At the top left of a benchtop plasma cleaner's case, the front and rear walls must be held 203.5 apart between their inner faces, by one part a machine and 300 a year. On a common axis 25.8 below the cover, the front wall offers a fixed M4 stud 8.5 long, and the rear wall, 1.5 thick, a 4.5 mm hole for a screw from outside; a lap of the cover leaves a radius of 7.8 round that axis. Take the whole 50 N tug on the machine's gas line as push or pull along it, and allow for the 10 MHz field of a coil whose turns pass 74 from the axis.

Two walls at a fixed distance call for a plain spacer that can be pulled up from both ends. It is 6061 hexagon bar, 10 across flats, sawn and faced to 203.5, with an M4 thread 12 deep in each end.

The hexagon gives a spanner its grip while the bar is run onto the stud and the rear screw is tightened; a round bar would need flats milled. At 11.5 across corners it stays inside the 15.6 that the lap leaves. The thread is 3.5 deeper than the stud is long, so the bar's end seats on the wall before the stud bottoms.

Strength decides nothing here: at the threaded ends 50 N / 74 mm² = 0.7 MPa. Aluminium heats less than steel in the coil's field.

The model, in FreeCAD:

```python
"""Tie bar."""

import FreeCAD as App
import Part
from FreeCAD import Vector
from math import cos, radians, sin, tan

Z = Vector(0, 0, 1)
NZ = Vector(0, 0, -1)
PITCH = {3: 0.5, 4: 0.7, 5: 0.8}
REAR_X, PANEL_X = -107, 101  # outer faces of the rear wall and the front panel
SHEET_T = 1.5
REAR_IN = REAR_X + SHEET_T
WALL_X = PANEL_X - SHEET_T  # outer face of the front wall
WALL_IN = WALL_X - SHEET_T
PILLAR_AF, PILLAR_TAPPED = 10, 12


def drill(shape, point, way, d, depth):
    return shape.cut(Part.makeCylinder(d / 2, depth, point, way))


def tap(shape, point, way, d, depth):
    """Blind coarse threads, drilled three pitches deeper."""
    shape = drill(shape, point, way, d, depth)
    return drill(shape, point, way, d - PITCH[d], depth + 3 * PITCH[d])


def turned(*corners):
    """Half the section of a round piece, as (r, z)."""
    points = [Vector(r, 0, z) for r, z in corners]
    return Part.Face(Part.makePolygon(points + points[:1]))


def hexagon(af, z0, z1, bevel=30):
    """A length of hexagon bar with its corners chamfered."""
    r, drop = af * 0.59, af * 0.11 * tan(radians(bevel))
    corner = af / 2 / cos(radians(30))
    points = [Vector(corner * cos(radians(a)), corner * sin(radians(a)), z0) for a in range(0, 360, 60)]
    bar = Part.Face(Part.makePolygon(points + points[:1])).extrude(Vector(0, 0, z1 - z0))
    section = turned((0, z0), (af * 0.48, z0), (r, z0 + drop), (r, z1 - drop), (af * 0.48, z1), (0, z1))
    return bar.common(section.revolve(Vector(0, 0, 0), Z, 360))


length = WALL_IN - REAR_IN

bar = hexagon(PILLAR_AF, 0, length)
bar = tap(bar, Vector(0, 0, 0), Z, 4, PILLAR_TAPPED)
bar = tap(bar, Vector(0, 0, length), NZ, 4, PILLAR_TAPPED)

result = bar.removeSplitter()
Part.show(result)
```
